This valve member shuts a coolant plug when it leaves its socket. All distances run back from the plug's front face.

- Housing: 11 mm mouth to 2.6 mm deep; 15° throat opening to 11.6 mm at 3.7 mm; 45° seat cone opening to 14 mm at 4.9 mm; 14 mm bore beyond.
- Shut: flush with the front face, sealed by a bought 8 x 1.5 mm O-ring, with the closing load on metal.
- Spring: 11.6 mm outside, 9.2 mm inside, its front end at 12.5 mm when shut; 23 N shut, 40 N at full push.
- Socket: a flat stem pushes the face back 9 mm in use and 13.5 mm while locking.
- Stop: a fixed ring, 13 mm inside diameter, at 34.5 mm; to be met after 15 mm of travel.
- Flow: 15 l/min of water-glycol or deionised water through the spring and out of the mouth, with at least 50 mm² open.
- Pressure: 20 bar from behind, 60 bar without yielding.
- Yearly need: 5,000.

Stainless 316 suits the coolant. The head, groove and guide are turned in one chucking, the skirt is drilled, and two windows are milled from opposite sides.

The 10.94 mm head fills the mouth. Its groove floor is 8.5 mm, which stretches the O-ring and leaves a 1.25 mm gland, a squeeze of about 14%. Open, the ring of space round that O-ring is 51 mm².

The windows leave a 2 mm web, thickened by R2.5 corners that a 4 mm cutter can follow. The web's narrow ends carry 45° shoulders about 3 mm wide, which meet the seat. They are kept small so the flow can pass, and that is the price: 60 bar and the spring press them with 593 N over 3.3 mm², about 180 MPa against a yield near 205 MPa.

The 13.9 mm skirt guides the poppet in its bore. A 12 mm pocket, 7 mm deep, holds the spring, with a 9 mm passage ahead of it. The length of 19.5 mm gives the 15 mm of travel.

The model, in CadQuery:

```python
"""Poppet, turned about z.

Its front face, from which the brief measures back, lies at z = 58; the skirt points toward lower z.
"""

import cadquery as cq
from math import radians, tan

edge = 0.3
gland_w = 2
lead, lead_angle = 0.8, 20  # length of the spring's lead-in at the pocket's mouth; all small tapers share the angle
play, guide_play = 0.06, 0.1  # off the head's diameter in the mouth, and off the skirt's in its bore
nose_end = 58
guide_d, mouth_d, mouth_l, seat_angle = 14, 11, 2.6, 45
throat_d, throat_angle = 11.6, 15  # eases the poppet's O-ring into the mouth
poppet_l, head_l, head_land, head_gland_d, shoulder_d = 19.5, 3.6, 0.8, 8.5, 12.8
passage_d, passage_depth, drill_point = 9, 11, 140
web_t, skirt_l, window_r = 2, 8, 2.5
pocket_d = 12
pocket_depth = 7
pocket_lead = 0.5  # length of the taper round the skirt's rear outer edge


def run(d0, d1, angle):
    """Length of a cone between two diameters, at this angle to the axis."""
    return abs(d1 - d0) / 2 / tan(radians(angle))


def taper(cone_l):
    """What a lead-in of this length takes off a diameter."""
    return 2 * cone_l * tan(radians(lead_angle))


poppet_from, skirt_d = nose_end - poppet_l, guide_d - guide_play
mouth_z = nose_end - mouth_l
seat_z = mouth_z - run(mouth_d, throat_d, throat_angle)
shoulder_z = seat_z - run(throat_d, shoulder_d, seat_angle)
head_gland_z = nose_end - head_land - gland_w
poppet_outside = [
    (mouth_d - play - taper(edge), nose_end), (mouth_d - play, nose_end - edge), (mouth_d - play, shoulder_z),
    (shoulder_d, shoulder_z), (skirt_d, seat_z - run(throat_d, skirt_d, seat_angle))]
skirt_lead = [(skirt_d - taper(pocket_lead), poppet_from), (skirt_d, poppet_from + pocket_lead)]
skirt_mouth = [(pocket_d + taper(lead), poppet_from), (pocket_d, poppet_from + lead)]


def half_section(*corners):
    """Draws the half section of a turned piece."""
    return cq.Workplane("XZ").polyline([(d / 2, z) for d, z in corners]).close()


def groove(d0, d1, z, width):
    """The ring that cuts a square groove into a turned piece."""
    return cq.Workplane("XY", origin=(0, 0, z)).circle(d1 / 2).circle(d0 / 2).extrude(width)


def poppet_window():
    """One of two windows, in x and z: it runs from skirt to head, and leaves a web whose narrow ends are the stop shoulders."""
    return (
        cq.Workplane("XY", origin=(web_t / 2, 0, poppet_from + skirt_l))
        .box((guide_d - web_t) / 2 + window_r, 2 * guide_d, poppet_l - skirt_l - head_l,
             centered=(False, True, False))
        .edges("|Y and <X").fillet(window_r)
    )


window = poppet_window()
poppet = (
    half_section(*poppet_outside, *reversed(skirt_lead), *skirt_mouth, (pocket_d, poppet_from + pocket_depth),
                 (passage_d, poppet_from + pocket_depth), (passage_d, poppet_from + passage_depth),
                 (0, poppet_from + passage_depth + run(0, passage_d, drill_point / 2)), (0, nose_end))
    .revolve(360, (0, 0), (0, 1))
    .cut(groove(head_gland_d, mouth_d, head_gland_z, gland_w))
    .cut(window)
    .cut(window.mirror("YZ"))
)

result = poppet
```
